The end of an AT10 belt must be held against 7.6 kN. The belt is 50 wide, with a 2 mm web and teeth 2.5 high, 5 wide at the tip, with 25° flanks. Its teeth bear about 370 N each.

A holder presses on the belt's back over 160 mm. Put zero on its pressing face, at mid-length; +x is where the belt leaves. Teeth are centred at x ±5, ±15 and so on. Lips on the holder, 50.6 mm apart, reach down to z −4.7. M3 screws come down through them at y ±27.8, x ±10, ±30, ±50 and ±70, reaching z −13.7. The holder's end face at x −80 is free from z 0 to 5.3.

Design the part that grips from below and passes the pull to the holder. The web should be squeezed 0.3 mm. Runner blocks stand at y ±31 and a deck lies at z −17.3; there is 10 mm of room past x −80. 600 a year.

Sixteen teeth carry 16 × 370 = 5,900 N, so friction on the squeezed web has to hold the other 1,700 N. That sharing needs a pull test.

I mill the plate from 6061-T6 bar and anodise it. Its lands lie at z −1.7, which squeezes the 2 mm web by 0.3 mm when the ledges, 3 mm lower, meet the holder's lips. Metal then stops on metal. The grooves have the belt's own 25° flanks but are 2.9 mm deep, so the teeth can sink. Lands are rounded 0.6 mm for the belt's root fillets.

The toothed part is 50.4 mm wide, to enter between the lips. The ledges make it 61.5 mm, leaving 0.25 mm to each runner block, with room for sixteen M3 threads beside the belt.

A hook 6 mm thick catches the holder's end over 4.3 mm of height. Bending at its root is 7,600 × 3.85 / (50.4 × 6² / 6) = 97 MPa, so the M3 screws carry no pull.

The part in build123d (millimetres):

```python
"""Clamp plate. Grips sixteen teeth of the AT10 belt, in grooves with their own flanks. Its lands are z = 0"""

import math
from build123d import *

BELT_PITCH = 10
TOOTH_FLANK = 25
ROOT_R = 0.5
CLAMP_ROOT, CLAMP_DEEP = 5, 2.9  # deeper than the belt's teeth are high, so they have room to sink as the web is squeezed
CLAMP_TEETH = 16  # the teeth and the squeezed web share the belt's pull
HOLDER_L = CLAMP_TEETH * BELT_PITCH
CLAMP_W, CLAMP_T, LEDGE_DROP = 61.5, 12, 3  # toothed plate under the belt's end, as wide as the runner blocks allow
BELT_ROOM = 50.6
CLAMP_SCREW_Y = 27.8
CLAMP_SCREW_PITCH = 20
NOSE_L, NOSE_H = 6, 6  # the plate's hook, which passes the belt's pull to the holder
BOTH = (-1, 1)
ON_TOP = (Align.CENTER, Align.CENTER, Align.MAX)
CLAMP_SCREW_AT = [((k + 0.5) * CLAMP_SCREW_PITCH - HOLDER_L / 2, side * CLAMP_SCREW_Y) for side in BOTH for k in range(HOLDER_L // CLAMP_SCREW_PITCH)]
TOOTHED_W, LAND_R = BELT_ROOM - 0.2, 0.6  # the clamp plate's toothed part goes between the holder's lips; its lands are rounded for the belt's root fillets
CLAMP_FLARE = CLAMP_DEEP * math.tan(math.radians(TOOTH_FLANK))

mouth_half = CLAMP_ROOT / 2 + CLAMP_FLARE
with BuildPart() as clamp:
    with BuildSketch(Plane.XZ) as profile:
        Rectangle(HOLDER_L, CLAMP_T, align=(Align.CENTER, Align.MAX))
        with Locations((-HOLDER_L / 2, NOSE_H)):
            Rectangle(NOSE_L, CLAMP_T + NOSE_H, align=Align.MAX)
        with GridLocations(BELT_PITCH, 1, CLAMP_TEETH, 1):
            Polygon((-mouth_half, 0), (-CLAMP_ROOT / 2, -CLAMP_DEEP), (CLAMP_ROOT / 2, -CLAMP_DEEP), (mouth_half, 0), align=None, mode=Mode.SUBTRACT)
        for z, r in ((0, LAND_R), (-CLAMP_DEEP, ROOT_R)):
            fillet([v for v in profile.vertices() if abs(v.Y - z) < 0.01 and abs(v.X) < HOLDER_L / 2 - 0.1], r)
    extrude(amount=TOOTHED_W / 2, both=True)
    with Locations((-NOSE_L / 2, 0, -LEDGE_DROP)):
        Box(HOLDER_L + NOSE_L, CLAMP_W, CLAMP_T - LEDGE_DROP, align=ON_TOP)
    with Locations(*CLAMP_SCREW_AT):
        Hole(3 / 2)

result = clamp.part
```
